- Main plate of a robot's sack gripper: hangs from a mast and carries two hook shafts and a lower plate.
- Datum: the mast's axis, x across, y along the shafts.
- Above: mast, 70 mm square aluminium tube, centred.
- Below: four 25 mm square posts at (±212.5, ±137.5), each with an M8 thread.
- Below: four bearing blocks, 44 × 20 mm, at (±118, ±122), each with M8 threads 13 mm either side in x.
- Air cylinder rods and levers swing through the plate within x 90 to 170, y 40 to 105, and in the place opposite through the centre.
- Loads: 1.1 kN down on each shaft; after a crooked landing, 2.06 kN up at one post.
- Its mass counts against the robot's payload. Dusty, must not rust. 300 a year.

Weight and rust point to aluminium; 6061-T6 also welds to the mast. The plate is flat, so it is laser cut and then drilled, with its edges broken on both sides.

It measures 450 × 300 mm, which brings its edges flush with the posts. Thickness is 12 mm. At the mast's face a shaft's 1.1 kN acts on an 83 mm lever and gives about 13 MPa across the full width, so the shafts keep their line. A crooked landing gives about 51 MPa, with higher peaks at the mast's corners; that is to be tested. It weighs about 3.9 kg; steel would be nearly three times that.

Two 90 × 76 mm windows, diagonally opposite, let rods and levers through. They lie outside the mast, where the shafts' bending has dropped to about 7 MPa. A crooked landing still gives about 49 MPa across the 224 mm of width that a window leaves, and more in the 40 mm strip between window and edge, next to the post; the test must cover that strip too. Their corners are rounded to 8 mm.

Twelve 9 mm holes take the M8 screws of posts and blocks. A 30 mm hole opens into the mast.

The model, in build123d:

```python
"""Deck plate."""

from build123d import *

def corners(u, v, centre=(0, 0)):
    return [(centre[0] + i * u, centre[1] + j * v) for i, j in ((1, 1), (-1, 1), (-1, -1), (1, -1))]


def level(axis, height):
    """The sketch plane across an axis: (y, z) across X, (x, z) across Y, (x, y) across Z."""
    return {"X": Plane.YZ.offset(height), "Y": Plane.XZ.offset(-height), "Z": Plane.XY.offset(height)}[axis]


CLEAR = {3: 3.4, 4: 4.5, 5: 5.5, 6: 6.6, 8: 9, 10: 11, 12: 13.5, 16: 17.5, 24: 26}
GRIP_PLATE = 12
FRAME = (450, 300)
POST = 25
POSTS = corners((FRAME[0] - POST) / 2, (FRAME[1] - POST) / 2)
HOOK_AXIS = (118, -494)
BLOCK_Y = 122
BLOCK_SCREW = 13
RAM_WINDOW = (90, 76)
RAM_WINDOW_AT = (130, 72)
CUT = Mode.SUBTRACT
WAYS = {"X": (1, 0, 0), "Y": (0, 1, 0), "Z": (0, 0, 1)}
CENTRE = [(0, 0)]


def discs(diameter, at=CENTRE):
    with BuildSketch() as sketch:
        with Locations(*at):
            Circle(diameter / 2)
    return sketch.sketch


def pad(width, height, radius=0, at=(0, 0), turn=0):
    with BuildSketch() as sketch:
        with Locations(at):
            if radius:
                RectangleRounded(width, height, radius, rotation=turn)
            else:
                Rectangle(width, height, rotation=turn)
    return sketch.sketch


def slab(axis, sketch, start, end, mode=Mode.ADD):
    extrude(level(axis, min(start, end)) * sketch, abs(end - start), dir=WAYS[axis], mode=mode)


def bore(axis, diameter, start, end, at=CENTRE):
    slab(axis, discs(diameter, at), start, end, CUT)


def both_ways(points):
    return [(side * u, side * v) for side in (1, -1) for u, v in points]


BLOCK_SCREWS = both_ways(corners(BLOCK_SCREW, BLOCK_Y, (HOOK_AXIS[0], 0)))

with BuildPart() as part:
    slab("Z", pad(*FRAME, 3), 0, GRIP_PLATE)
    for at in both_ways([RAM_WINDOW_AT]):
        slab("Z", pad(*RAM_WINDOW, 8, at), 0, GRIP_PLATE, CUT)
    bore("Z", 30, 0, GRIP_PLATE)
    bore("Z", CLEAR[8], 0, GRIP_PLATE, POSTS + BLOCK_SCREWS)

result = part.part
```
